The screw of a hand clamp turns in a Tr12 x 3 nut, 16.5 mm long with a 9 mm bore countersunk to 13 mm at 120° at both ends, and presses a swivel pad on the work with 2.5 kN over at least 45 mm of travel. Measured from the front face of its handle, which stops against the nut, it is gripped rearward in a plastic bore of 11.9 mm, 60 mm deep with a conical bottom, and must drive that handle with up to 5 N m; at the front the pad has a spherical seat of 7.7 mm with a lip closing to 6.4 mm, stops in the nut's mouth 1.4 mm behind the seat's centre, and must tilt 10° each way. It is assembled through the nut from the handle's side, may press on faces sloping 10°, and must stay where it is set when released; 5,000 a year.

One piece has to pass through a 9 mm bore, so everything ahead of the thread stays below that: a 7.5 mm ball, a 4.8 mm neck and a cone of 8.3 mm. The neck lets the pad tilt about 16° before the lip meets it, and carries 2,500 / 18.1 = 138 MPa in direct load.

The ball's centre is 64 mm ahead of the handle's face and the thread ends at 55.5 mm, which gives 47 mm of travel.

On a 10° slope the side force bends the extended screw. At the 8.5 mm thread root this gives 2,500 × tan 10° × 48.7 / 60.3 + 44 = 400 MPa, so I use 42CrMo4. The lead angle of 5.3° is under the friction angle of about 8.8°, so the screw holds its setting.

It is turned from bright bar of 12 mm, the thread's own diameter, and blackened. The 60 mm shank needs a knurl to drive the handle, and a relief 5 mm long lets the thread run out inside the handle.

A smooth shank is only 0.1 mm over its bore, a grip that fades as the plastic relaxes and can't be trusted with 5 N m. So a straight knurl 36 mm long is rolled on it, from 14 to 50 mm behind the handle's face, with 64 ridges at a pitch of 0.6 mm and crests of about 12.3 mm. The ridges bite 0.2 mm into the bore, and 5 N m loads the plastic at their flanks with 5,000 / 6.05 / (64 × 36 × 0.2) = 1.8 MPa. The last 10 mm stays plain to lead the knurl into the bore.

The part in build123d (millimetres):

```python
"""Spindle."""

from math import radians, tan
from build123d import *

SCREW_D, PITCH, FLANK = 12, 3, 15
SCREW_ROOT, SCREW_FLAT = 8.5, 1.03  # pitch diameter 10.25, class 7e
THREAD_END, THREAD_CHAMFER = 55.5, 1.5
CONE_D, CONE_L, NECK_D = 8.3, 4.5, 4.8
BALL_D, BALL_Z = 7.5, 64
THREAD_START, RELIEF_L = -3, 5
SHANK_L, SHANK_LEAD = 60, 0.5  # reaches past the handle's waist
PILOT_L = 10  # plain end that leads the knurl into the handle
KNURL_L, KNURL_DEPTH, RIDGES = 36, 0.3, 64  # straight, rolled: crests 12.3, grooves 11.7
OVERLAP = 0.3  # added to the groove's outer diameter, so that the cut runs past the face it opens


def thread_groove(root_d, open_d, flat):
    """One turn of a trapezoidal groove, starting on +x at z = 0."""
    root, mouth = root_d / 2, open_d / 2
    wide = flat + 2 * abs(mouth - root) * tan(radians(FLANK))
    with BuildPart() as groove:
        with BuildLine() as path:
            Helix(PITCH, PITCH, root)
        with BuildSketch(Plane.XZ):
            Polygon((root, -flat / 2), (mouth, -wide / 2), (mouth, wide / 2), (root, flat / 2), align=None)
        sweep(path=path.line, is_frenet=True)
    return groove.part


relief, knurl = THREAD_START - RELIEF_L, PILOT_L - SHANK_L
ridges = [Vector(SCREW_D / 2 + (-1)**i * KNURL_DEPTH / 2, 0).rotate(Axis.Z, 180 / RIDGES * i) for i in range(2 * RIDGES)]
with BuildPart() as spindle:
    with BuildSketch(Plane.XZ):
        Polygon((0, -SHANK_L), (SCREW_D / 2 - SHANK_LEAD, -SHANK_L), (SCREW_D / 2, 3 * SHANK_LEAD - SHANK_L),
                (SCREW_D / 2, knurl), (CONE_D / 2, knurl), (CONE_D / 2, knurl + KNURL_L), (SCREW_D / 2, knurl + KNURL_L),
                (SCREW_D / 2, relief), (CONE_D / 2, relief), (CONE_D / 2, THREAD_START),
                (SCREW_D / 2, THREAD_START + THREAD_CHAMFER), (SCREW_D / 2, THREAD_END - THREAD_CHAMFER), (CONE_D / 2, THREAD_END),
                (NECK_D / 2, THREAD_END + CONE_L), (NECK_D / 2, BALL_Z), (0, BALL_Z), align=None)
    revolve(axis=Axis.Z)
    with BuildSketch(Plane.XY.offset(knurl)):  # the knurl fills the gap left for it in the shank
        Polygon(*ridges, align=None)
    extrude(amount=KNURL_L)
    with Locations((0, 0, BALL_Z)):
        Sphere(BALL_D / 2)
    groove = thread_groove(SCREW_ROOT, SCREW_D + OVERLAP, SCREW_FLAT)
    for z in range(-2 * PITCH, round(THREAD_END) + 1, PITCH):
        add(Pos(0, 0, z) * groove, mode=Mode.SUBTRACT)

result = spindle.part
```
